- Holds down ten brake springs, which push on it with up to 967 N each, centred on a 134 mm circle.
- It lies in a cast-iron housing, in a pocket 201 mm across and 6 mm deep. The pocket's floor is open inside a diameter of 167 mm.
- M6 threads for it: eight on a 182 mm circle, evenly spaced.
- In half of the brakes a flat spacer is screwed down over the plate and the iron round it, and must bear on both. Its four M8 screws pass through on a 184 mm circle, 90° apart, 11.5° anticlockwise from the nearest M6 threads, seen from the spacer. In the other half the M6 screws alone hold the plate.
- A 48 mm shaft turns in the middle, and a 60 mm hub on it begins level with the pocket's floor.
- The plate goes on last and compresses the springs by 14.8 mm, with no press at hand.
- 600 a year.

The springs push 24 mm inside the screw circle. Taken as a strip there, less its holes, the plate bends at about 100 MPa: 9,670 × 24 N·mm over some 390 mm of width and 6 mm of thickness. S355 carries that with margin.

A flat ring with holes is laser cut, but rolled plate isn't true enough to lie flush with the iron. So both sides are faced to 6 mm within 0.02 mm.

The ring is 200 mm across with an 80 mm bore. Its eight M6 holes are countersunk so that the heads lie 0.2 mm under the surface, clear of the spacer. With 30 mm screws, 9 mm of thread is engaged before the springs start to load, so the screws do the work of a press. There are eight 9 mm holes for the spacer's four screws, so the plate fits in any of its eight positions.

The model, in build123d:

```python
"""Backing plate. z = 0 is the countersunk face, under the spacer; z runs toward the springs, and the pocket's floor is at z = 6."""

import math
from build123d import *

CLEAR = {2.5: 2.7, 3: 3.4, 4: 4.5, 5: 5.5, 6: 6.6, 8: 9, 10: 11}
ADAPTER_R = 92
ADAPTER_TURN = 22.5
PLATE_D = 200
PLATE_T = 6
PLATE_BORE = 80
PLATE_SCREWS = 8
PLATE_SCREW_R = 91
PLATE_TURN = 34
SUNK_HEAD, SUNK_BELOW = 13.44, 0.2  # ISO 10642, M6


def polar(r, degrees):
    return r * math.cos(math.radians(degrees)), r * math.sin(math.radians(degrees))


def circle_of(r, count, start=0):
    return [polar(r, start + 360 * k / count) for k in range(count)]


def broken(points):
    """The corners of a profile; (r, z, c) has its corner chamfered by c."""
    corners = []
    for before, point, after in zip([points[-1], *points], points, [*points[1:], points[0]]):
        for other in (before, after) if len(point) > 2 else ():
            share = point[2] / math.dist(point[:2], other[:2])
            corners.append(tuple(a + (b - a) * share for a, b in zip(point[:2], other)))
        corners += [point] * (len(point) == 2)
    return corners


def outline(points, radii=None, plane=Plane.XY):
    """A closed sketch through points; radii rounds corners, as {corner: radius}."""
    corners = broken(points)
    clockwise = sum((b[0] - a[0]) * (b[1] + a[1]) for a, b in zip(corners, [*corners[1:], corners[0]])) > 0
    with BuildSketch(plane) as sketch:
        Polygon(*corners[::-1 if clockwise else 1], align=None)
        for corner, radius in (radii or {}).items():
            fillet(sketch.vertices().sort_by_distance((*corner, 0))[0], radius)
    return sketch.sketch


def section(points, radii=None):
    """Half of a round piece, (r, z), to revolve about z."""
    return outline(points, radii, Plane.XZ)


def ring(bore, outside, z0, z1):
    return section([(bore / 2, z0), (outside / 2, z0), (outside / 2, z1), (bore / 2, z1)])


def hole(*steps):
    """A stepped hole down from the origin: (diameter, depth), widest first."""
    points, top = [(0, 0)], 0
    for d, depth in steps:
        points += [(d / 2, -top), (d / 2, -depth)]
        top = depth
    with BuildPart() as part:
        revolve(section([*points, (0, -top)]))
    return part.part


def countersunk(mouth, d, depth):
    with BuildPart() as part:
        revolve(section([(0, 0), (mouth / 2, 0), (d / 2, (d - mouth) / 2), (d / 2, -depth), (0, -depth)]))
    return part.part


def from_front(z, points):
    """Places for holes that are drilled toward +z."""
    return [Location((x, y, z), (180, 0, 0)) for x, y in points]


PLATE_HOLES = circle_of(PLATE_SCREW_R, PLATE_SCREWS, PLATE_TURN)
PLATE_PASSES = circle_of(ADAPTER_R, PLATE_SCREWS, ADAPTER_TURN)  # the spacer's screws pass whichever way the plate lies

with BuildPart() as part:
    revolve(ring(PLATE_BORE, PLATE_D, 0, PLATE_T))
    with Locations(*from_front(0, PLATE_HOLES)):
        add(countersunk(SUNK_HEAD + 2 * SUNK_BELOW, CLEAR[6], PLATE_T), mode=Mode.SUBTRACT)
    with Locations(*from_front(0, PLATE_PASSES)):
        add(hole((CLEAR[8], PLATE_T)), mode=Mode.SUBTRACT)

result = part.part
```
